This is the floor of an outdoor meter socket, where the conduits enter and the padlock's pull ends up. Datum: outer back face, centre line, bottom edge of the walls.

The walls around it are 327 mm apart inside, narrowing to 320.2 mm from 111.4 mm forward; the back's inner face is at 1.5 mm. Weld dimples stand 0.25 mm proud of these inner faces, 7 mm up: on the back at the centre line and 110 mm to each side of it, on each side wall 9 and 98 mm forward. The cover's inner face is at 124 mm, and a rivet tail behind it reaches back to 122.4 mm, 46 mm left and 14 mm up. A hasp 30 mm wide and 2.28 mm thick lies on the floor and sticks out through the front, loaded with 300 N downward.

Supply conduit of 2 to 3 in enters 59 mm forward, 102 mm left; house conduit of 1-1/2 to 2-1/2 in, 59 mm forward, 50 mm right; a 12.7 mm earth-wire hole, 20 mm forward, 30 mm left. Locknuts for 2 in conduits centred 47 mm up on the back (50 mm right) and right side (59 mm forward) need room. Rainwater must drain. 100,000 a year.

The floor has to close three sides, stiffen the front and stay weldable. I stamp and fold it from 1.52 mm galvanised steel, then weld it inside the walls and powder coat the box.

Flanges 14 mm high run along the back and sides. They drop to 9.5 mm over 40 mm where the two locknuts need room. The front turns up into a 22 mm lip at 120 mm, 2.4 mm behind the rivet's tail. Ears on the lip fold back 10 mm against the narrowed sides, so the padlock's load reaches the walls at the front too. They can't be spot welded: only 4.6 mm of each ear lies flat on the side, between the ear's bend and the side's step, while a spot in this sheet is about 5 mm across and needs flat sheet all round it, as it has on the flanges. So I arc weld them, with a 15 mm bead up the groove between the lip's bend and the side, laid from the front once the floor is in the box; this part's model therefore leaves it out. The bead stays behind the sides' front edges, clear of the cover. The arc burns off the zinc around it, on the side's outer face too, so both faces are brushed and given zinc-rich primer before the powder coat.

The hasp passes a 32 mm wide window cut low in the lip, whose upper part stays unbroken. The window's corners are the weak spot under 300 N and need a test. The entries are sheared rings of 63, 75 and 91 mm and of 50, 63 and 75 mm, held by ties. The corners stay open as drains.

The model, in FreeCAD:

```python
"""Bottom wall."""

import math

import FreeCAD as App
import Part
from FreeCAD import Vector

WIDTH = 330
DEPTH = 125.5
T = 1.52  # 16 gauge; the inner bend radius is the same
BEND = 2 * T  # outer bend radius
FRONT = DEPTH - T
SLIT = 0.5
RELIEF = 2
EDGE_BREAK = 0.2  # the panels' cut edges are brushed by hand before painting
STEP_X, STEP = 108, 3.4  # the sides step in under the cover
WELD_H = 0.25
METER_Y = 50
KNOCKOUT_X = 59
SUPPLY_Y = -102
SUPPLY_RINGS = (63, 75, 91)
LOAD_RINGS = (50, 63, 75)
TIES, CUT = ((2, 2.5), (2, 4), (1, 18)), 0.1  # number and width of the ties on the slug and on each ring round it
ROLL_W, ROLL_H = 0.2, 0.12  # the punch rolls the rings' edges over
BOTTOM_KNOCKOUTS = [(KNOCKOUT_X, SUPPLY_Y, SUPPLY_RINGS), (KNOCKOUT_X, METER_Y, LOAD_RINGS),
                    (20, -30, (12.7,))]  # the last is for the ground wire
FLANGE, NOTCH_W, NOTCH_Z = 14, 40, 9.5  # weld flanges of the bottom wall
LIP, LIP_X = 22, FRONT - 4  # its front lip lets the hasp through and clears the rivet's tail
BOTTOM_Y, BOTTOM_X = WIDTH / 2 - T - WELD_H, (T + BEND + RELIEF / 2, STEP_X - 2 * RELIEF)
EAR_Y, EAR_L, EAR_Z = WIDTH / 2 - T - STEP, 10, BEND + RELIEF / 2  # the lip's ends are arc welded to the sides, from the front
LIP_Y = EAR_Y - BEND
HASP_W = 30
HASP_T = 2.28
HASP_TOP = T + HASP_T
HASP_WINDOW = HASP_W + 2  # in lip and cover
X, Y, Z = Vector(1, 0, 0), Vector(0, 1, 0), Vector(0, 0, 1)


def both(half):
    """A symmetric run of points from its right half."""
    return [(-u, v) for u, v in reversed(half)] + half


BOTTOM_ACROSS = both([(BOTTOM_Y - T / 2, T / 2), (BOTTOM_Y - T / 2, FLANGE)])
BOTTOM_ALONG = [(1.5 * T + WELD_H, FLANGE), (1.5 * T + WELD_H, T / 2), (LIP_X - T / 2, T / 2), (LIP_X - T / 2, LIP)]
LIP_LINE = both([(EAR_Y - T / 2, LIP_X - T / 2), (EAR_Y - T / 2, LIP_X - EAR_L)])


def folded(x_dir, y_dir, line, start, end):
    """Sheet bent to a U along a middle line in the plane of x_dir and y_dir, from start to end along its normal."""
    normal = x_dir.cross(y_dir)
    a, b, c, d = [x_dir * u + y_dir * v + normal * start for u, v in line]
    across = (c - b).normalize()
    up = (a - b).normalize()
    edges, ends = [], []
    for inset, radius in ((T / 2, T), (-T / 2, BEND)):
        p = a + across * inset
        q = b + (across + up) * inset
        r = c + (up - across) * inset
        s = d - across * inset
        mid = radius * (1 - math.sqrt(0.5))
        q1, q2 = q + up * radius, q + across * radius
        r1, r2 = r - across * radius, r + up * radius
        edges += [
            Part.makeLine(p, q1),
            Part.Arc(q1, q + (up + across) * mid, q2).toShape(),
            Part.makeLine(q2, r1),
            Part.Arc(r1, r + (up - across) * mid, r2).toShape(),
            Part.makeLine(r2, s),
        ]
        ends.append((p, s))
    edges += [Part.makeLine(inner, outer) for inner, outer in zip(*ends)]
    profile = Part.Face(Part.Wire(Part.sortEdges(edges)[0]))
    sheet = profile.extrude(normal * (end - start))

    # only the cut faces have edges as long as the sheet is thick
    cuts = [f for f in sheet.Faces if any(abs(e.Length - T) < 0.01 for e in f.Edges)]
    return sheet.makeChamfer(EDGE_BREAK, [e for f in cuts for e in f.Edges if abs(e.Length - T) > 0.01])


def knockout(at, rings):
    """Concentric rings, sheared right through but for their ties, and pressed back flush."""
    flank = [(CUT / 2 + ROLL_W, 0), (CUT / 2, -ROLL_H), (CUT / 2, ROLL_H - T), (CUT / 2 + ROLL_W, -T)]
    cuts = []
    for d, (count, tie) in zip(rings, TIES):
        points = [Vector(d / 2 + u, 0, v) for u, v in both(flank)]
        ring = Part.Face(Part.makePolygon(points + points[:1])).revolve(Vector(0, 0, 0), Z, 360)
        for i in range(count):
            box = Part.makeBox(BEND, tie, 2 * BEND, Vector(d / 2 - BEND / 2, -tie / 2, -BEND))
            ring = ring.cut(box.rotated(Vector(0, 0, 0), Z, i * 360 / count))
        cuts.append(ring.translated(at))
    return cuts


bottom = folded(Y, Z, BOTTOM_ACROSS, *BOTTOM_X)
bottom = bottom.fuse(folded(X, Z, BOTTOM_ALONG, -LIP_Y, LIP_Y)).removeSplitter()  # the open corners drain the box
bottom = bottom.fuse(folded(Y, X, LIP_LINE, -LIP, -EAR_Z)).removeSplitter()

window_l = 2 * BEND + RELIEF
bottom = bottom.cut(Part.makeBox(window_l, HASP_WINDOW, HASP_TOP + SLIT,
                                 Vector(LIP_X - window_l / 2, -HASP_WINDOW / 2, 0)))
for x, y in ((T, METER_Y), (KNOCKOUT_X, BOTTOM_Y)):  # room for the conduits' locknuts
    bottom = bottom.cut(Part.makeBox(NOTCH_W, NOTCH_W, FLANGE, Vector(x - NOTCH_W / 2, y - NOTCH_W / 2, NOTCH_Z)))
for x, y, rings in BOTTOM_KNOCKOUTS:
    for ring in knockout(Vector(x, y, T), rings):
        bottom = bottom.cut(ring)

result = bottom.removeSplitter()
Part.show(result)
```
